Design the piece that keeps the two steel poles of a switchable magnet base apart. The poles' inner faces are 14 mm apart, and all three pieces are joined into a block 60 long and 55 mm high.

Datum: centre of the block's underside, x along its length, switch face at x = -30. A rotor magnet, 29.7 × 53.5 mm, turns about the x axis at z = 31, with a switch disc 38.5 across and 2.5 thick in front of it. The smallest bars, 20 mm across, rest on the poles' inner edges, 7.5 mm above the feet; larger ones stay lower.

On top, an adjuster's foot, 19 × 29.7 mm, sits 1 mm deep at x = 10.5, held by an M8 screw at 18 N·m. Springs 7 mm across stand 6.5 mm deep at x = 24.6, y = ±4.5. A 5 × 5 mm hard roller lies flush at x = -23 and takes 280 N. Workshop use, oil and chips; 4,000 a year.

This piece must not carry flux, or it would short-circuit the poles, so it is austenitic stainless steel 304. It also welds to mild steel. I saw it from flat bar, weld it between the poles and cut all features afterwards. The spring seats, 7.25 mm wide at y = ±4.5, run over the joints into the poles, so they can only be cut in the finished block.

A 20 mm bar on edges 14 mm apart and 7.5 mm up rises to 10.4 mm. The underside therefore stands back to 10.7 mm.

The rotor's bore is 30 mm and 57 deep, which leaves a 3 mm back wall. Above it 9 mm of steel remain. The foot's bed takes 1 mm, and the other 8 mm carry the M8 thread, one diameter long. The roller's hole is 5 mm deep, so its floor, 4 mm above the bore, takes the screw's load.

The model, in OpenSCAD:

```openscad
// Separator.

$fn = 96;

BASE_L = 60;
BASE_H = 55;
BORE_Z = 31;
SEPARATOR_W = 14;  // the gap between the poles
VEE_FLOOR = 10.7;  // the separator stands back, so that bars from 20 across lie on both poles
// rooms for the rotor and the handle's disc
BORE_D = 30;
BORE_DEPTH = 57;
RECESS_D = 39;
RECESS_DEPTH = 3;
MOUNT_D = 8;
PIVOT_X = 10.5;
FOOT_AF = 19;
// keys the foot's flats into the block
BED_L = FOOT_AF + 0.3;
BED_DEPTH = 1;
NOSE = 33.5;
SPRINGS = [for (y = [-4.5, 4.5]) [14.1, y]];
// seats in the block, with a lead-in
SPRING_HOLE = 7.25;
SPRING_SEAT = 6.5;
SPRING_LEAD = 8.2;
ANVIL_L = 5;
ANVIL_HOLE = 5.05;
eps = 0.01;

// blind hole, down from z = 0
module hole(d, depth) {
    translate([0, 0, -depth])
        cylinder(d = d, h = depth + eps);
}

// blind hole with a 90 degree countersink
module csk_hole(d, csk_d, depth) {
    hole(d, depth);
    translate([0, 0, -csk_d / 2])
        cylinder(r1 = 0, r2 = csk_d / 2 + eps, h = csk_d / 2 + eps);
}

module front_bore() {
    translate([-BASE_L / 2, 0, BORE_Z])
        rotate([0, 90, 0])
            translate([0, 0, -eps]) {
                cylinder(d = BORE_D, h = BORE_DEPTH + eps);
                cylinder(d = RECESS_D, h = RECESS_DEPTH + eps);
            }
}

module top_cuts() {
    translate([PIVOT_X, 0, BASE_H]) {
        translate([-BED_L / 2, -SEPARATOR_W / 2 - eps, -BED_DEPTH])
            cube([BED_L, SEPARATOR_W + 2 * eps, BED_DEPTH + eps]);
        hole(MOUNT_D, BASE_H - BORE_Z);
        for (p = SPRINGS)
            translate(p)
                csk_hole(SPRING_HOLE, SPRING_LEAD, SPRING_SEAT);
        translate([-NOSE, 0])
            hole(ANVIL_HOLE, ANVIL_L);
    }
}

difference() {
    translate([-BASE_L / 2, -SEPARATOR_W / 2, VEE_FLOOR])
        cube([BASE_L, SEPARATOR_W, BASE_H - VEE_FLOOR]);
    front_bore();
    top_cuts();
}
```
